- Holds the outer rings of a pair of angular contact bearings in their housing, so that a ball screw can't move along its axis.
- From the housing's front face, on the screw's axis:
  - bearings of 28 mm outside diameter, the first lying 2 mm deep in its bore;
  - four M4 threads on a 27 mm square;
  - the housing's foot, which reaches 22 mm forward under the cap, its top 19 mm below the axis;
  - the turning screw's 20 mm thread, which ends 7 mm in front of the face.
- A collar of 17 mm diameter turns with the screw and passes through the cap. The inner rings, 17.1 mm across, turn too and must not be touched.
- A moving carriage passes over the housing: its tunnel is 43 mm wide, with a roof 22.5 mm above the axis.
- Axial force: 1.08 kN at peak torque, 2.7 kN in a driven overrun.
- One per module, 600 a year.

The cap must press on the outer ring and on nothing else. A spigot of 27.9 mm diameter enters the 28 mm bore. It is 2.5 mm high against a depth of 2 mm, so the flange stays 0.5 mm off the housing and all the screw force goes into the ring.

A 24 mm recess keeps the spigot clear of the inner ring. The through bore is 18 mm, 0.5 mm clear of the turning collar all round. Inside its 0.3 mm chamfer, the remaining ring face has 133 mm², so 2.7 kN presses on it at 20 MPa.

C45 steel is about three times as stiff as aluminium, which lets the flange be 5 mm thick and end 1.5 mm short of the screw's thread. It is milled from flat bar, and the spigot's face is ground so that it clamps evenly. The flange is 37 mm square with 5 mm corners: it covers the M4 heads and stays 3 mm inside the tunnel on each side and 0.5 mm above the housing's foot.

The part in build123d (millimetres):

```python
"""Bearing cap.

z runs along the screw's axis into the housing; z = 0 is the flange's outer face, 5.5 mm in front of the housing's front face.
"""

from build123d import *

CLEARANCE = {2: 2.4, 3: 3.4, 4: 4.5, 5: 5.5, 6: 6.6}
EDGE_BREAK = 0.3
BEARING_D = 28
FIXED_BORE = 24
CAP_W = 37
CAP_T = 5
CAP_R = 5
CAP_SPIGOT = 2.5
CAP_BORE = 18
CAP_HOLES = 27
CAP_SPIGOT_D = BEARING_D - 0.1


def row(middle, pitch, count):
    return [middle + (i - (count - 1) / 2) * pitch for i in range(count)]


def square(pitch, z=0):
    """Four (x, y) places on a square about (0, z)."""
    return [(y, z + dz) for dz in row(0, pitch, 2) for y in row(0, pitch, 2)]


STANDING = (Align.CENTER, Align.CENTER, Align.MIN)
HANGING = (Align.CENTER, Align.CENTER, Align.MAX)
UP = (0, 0, 1)


def on_top(places, z, way=UP):
    """Planes on a level face at the (x, y) places; way points out of the metal."""
    return [Plane((x, y, z), z_dir=way) for x, y in places]


def holes(planes, d, depth):
    with Locations(*planes):
        Cylinder(d / 2, depth, align=HANGING, mode=Mode.SUBTRACT)


with BuildPart() as cap:
    with BuildSketch():
        RectangleRounded(CAP_W, CAP_W, CAP_R)
    extrude(amount=CAP_T)
    Cylinder(CAP_SPIGOT_D / 2, CAP_T + CAP_SPIGOT, align=STANDING)
    chamfer(cap.edges().group_by(Axis.Z)[-1], EDGE_BREAK)
    top = on_top([(0, 0)], CAP_T + CAP_SPIGOT)
    holes(top, FIXED_BORE, CAP_SPIGOT)
    holes(top, CAP_BORE, CAP_T + CAP_SPIGOT)
    holes(on_top(square(CAP_HOLES), CAP_T), CLEARANCE[4], CAP_T)

result = cap.part
```
